Two hot motors stand at a robot's shoulder behind a flat, vented plate. This part is the wall round that plate's edge, and is joined to its back.

x is from the swivel axis, z above the foot, depth from the plate's back.
- Plate corners (x, z, radius): (139, 318, 15), (185, 364, 15), (185, 635, 15), (90, 735, 15), (−3, 735, 150), (−380, 634, 135), (−380, 431, 135), (−126, 318, 40).
- One motor, 176 mm square and centred on x = 0, rises through the lower edge from depth 176 on. The guard slides on over it.
- Two brackets, 36 mm wide and centred on x = −76 and 114, carry the plate. They rise through the same edge at depth 161 to 167.
- The other motor lies inside, at (−240, 525).
- A casting stands at depth 284; warm air must get out in front of it.
- A stay offers an M6 thread just inside the sloping lower edge, at (−206, 354), depth 197.
- A hand pushes with 50 N.
- 400 a year, no press tools.

The wall is one long strip of DC01, cut flat by laser, brought to the plate's outline and welded to its back. Its tight corners are folded on a press brake, its wide curves rolled. Plate and wall are then powder coated together. Its outer skin runs along the plate's edge, so no step shows.

Thickness is a matter of weight. The strip is about 1,400 mm long and 252 mm deep, which at 1.52 mm makes 1.4 × 0.252 × 0.00152 × 7,850 = 4.2 kg. Sheet twice as thick would double that for a wall that mostly carries itself.

It is open below from x = −102 to 145. The upright motor passes there with 14 mm to spare on the tighter side, and the plate's brackets with 8 mm. At 252 mm deep, the band ends 32 mm before the casting and leaves the air a way out.

A strip this long and thin would shake at its free edge. An 8 mm hole in the sloping part, 55 mm from that edge, takes the stay's M6 screw, with play for the weld's distortion.

CAD program (build123d, mm):

```python
"""Shoulder guard band. The origin is on the swivel axis, at the foot; the plate's back lies at y = -416.96, and depth runs from there toward +y."""

import math
from build123d import *

A2_OUT, A2_UP = 240, 525  # axis 2, from axis 1 and from the foot
THIN = 1.52
THICK = 3.04
CLEAR = {3: 3.4, 4: 4.5, 5: 5.5, 6: 6.6, 8: 9, 10: 11, 12: 13.5, 16: 17.5, 20: 22}
NEAR = (0, -1, 0)
FAR = (0, 1, 0)
FRONT = (-1, 0, 0)


def spot(x, y, z, way):
    """A place whose z points the given way: out of the face that a hole enters or a screw bears on."""
    return Plane((x, y, z), x_dir=(0, 1, 0) if way[0] else (1, 0, 0), z_dir=way).location


def lifted(spots, z):
    return [s * Pos(0, 0, z) for s in spots]


def both(size):
    return -size, size


def across(y):
    """The plane through y that the side views are drawn in: sketch x is x, sketch y is z, its normal points to the near side."""
    return Plane((0, y, 0), x_dir=(1, 0, 0), z_dir=NEAR)


def turn_at(a, b, c):
    """The directions into and out of corner b, and the angle by which the line turns left there."""
    u, v = (Vector(*b[:2]) - Vector(*a[:2])).normalized(), (Vector(*c[:2]) - Vector(*b[:2])).normalized()
    return u, v, math.atan2(u.cross(v).Z, u.dot(v))


def outline(*corners):
    """A flat face through corners (x, y) or (x, y, radius)."""
    runs = []
    for a, b, c in zip([corners[-1], *corners], corners, [*corners[1:], corners[0]]):
        point, r = Vector(*b[:2]), b[2] if len(b) > 2 else 0
        u, v, turn = turn_at(a, b, c)
        leg = r * math.tan(abs(turn) / 2)
        runs.append((point - u * leg, point + (v - u).normalized() * (r / math.cos(turn / 2) - r), point + v * leg) if r else (point,))
    edges = []
    for run, following in zip(runs, runs[1:] + runs[:1]):
        edges += [Edge.make_three_point_arc(*run)] * 1 if len(run) > 1 else []
        edges += [Edge.make_line(run[-1], following[0])] if (following[0] - run[-1]).length > 1e-6 else []
    face = Face(Wire(edges))
    return face if face.normal_at().Z > 0 else -face


def rectangle(x0, x1, y0, y1, r=0):
    return outline((x0, y0, r), (x1, y0, r), (x1, y1, r), (x0, y1, r))


def strip(corners, t):
    """The section of bent sheet: one skin runs through the corners (x, y, radius), the metal lies on its left."""
    left = lambda u: Vector(-u.Y, u.X)
    first, last = turn_at(*corners[:3])[0], turn_at(*corners[-3:])[1]
    other = [tuple(Vector(*corners[0][:2]) + left(first) * t)[:2]]
    for a, b, c in zip(corners, corners[1:], corners[2:]):
        u, v, turn = turn_at(a, b, c)
        point = Vector(*b[:2]) + (left(u) + left(v)).normalized() * (t / math.cos(turn / 2))
        other.append((point.X, point.Y, b[2] - math.copysign(t, turn)))
    other.append(tuple(Vector(*corners[-1][:2]) + left(last) * t)[:2])
    return outline(corners[0][:2], *corners[1:-1], corners[-1][:2], *other[::-1])


def turned(*profile):
    """A solid about z through (diameter, z)."""
    return Solid.revolve(Face(Wire.make_polygon([(d / 2, 0, z) for d, z in profile])), 360, Axis.Z)


def rod(d, z0, z1):
    return turned((0, z0), (d, z0), (d, z1), (0, z1))


def sheet(plane, face, thickness):
    extrude(plane * face, thickness, dir=plane.z_dir)


def pierced(spots, d, depth=15):
    """Holes that the laser cuts, or that a bought part comes with."""
    add([s * rod(d, -depth, 1) for s in spots], mode=Mode.SUBTRACT)


SADDLE_FOOT = 12
BUNDLE = 40
SADDLE_HOLES = both(BUNDLE / 2 + SADDLE_FOOT)
A2_MOTOR = spot(-A2_OUT, -130, A2_UP, FAR)
SHOULDER_GUARD_Y, SHOULDER_GUARD_DEEP = -420, 255
SHOULDER_GUARD = [(139, 318, 15), (185, 364, 15), (185, 635, 15), (90, 735, 15), (-3, 735, 150), (-380, 634, 135), (-380, 431, 135), (-126, 318, 40)]
ANGLE_MIDDLE = 58
ANGLE_HOLES = [spot(0, 0, ANGLE_MIDDLE + z, FRONT) for z in SADDLE_HOLES]
GUARD_SLOPE = math.degrees(math.atan2(SHOULDER_GUARD[7][1] - SHOULDER_GUARD[6][1], SHOULDER_GUARD[7][0] - SHOULDER_GUARD[6][0]))
GUARD_STAY = spot(SHOULDER_GUARD[6][0], A2_MOTOR.position.Y, SHOULDER_GUARD[6][1], NEAR) * Rot(0, 0, GUARD_SLOPE) * Pos(190, THIN, 0) * Rot(0, 0, 90)


def guard_band(y, corners, deep, screws=(), tab=None):
    """The rolled band that is welded behind a guard's face. A screw from below steadies it"""
    with BuildPart() as band:
        sheet(across(y + deep), strip(corners, THIN), deep - THICK)
        if tab:
            sheet(Plane.XY.offset(screws[0].position.Z - THIN), rectangle(*tab[:2], y + deep - 20, tab[2], 6), THIN)
        if screws:
            pierced(lifted(screws, THIN), CLEAR[6] + 1.4)
    return band.part


bottom = SHOULDER_GUARD[0][1]  # open below, round the axis 1 motor

result = guard_band(SHOULDER_GUARD_Y, [(145, bottom + 6), *SHOULDER_GUARD[1:], (-102, bottom)], SHOULDER_GUARD_DEEP, [GUARD_STAY * ANGLE_HOLES[1]])
```
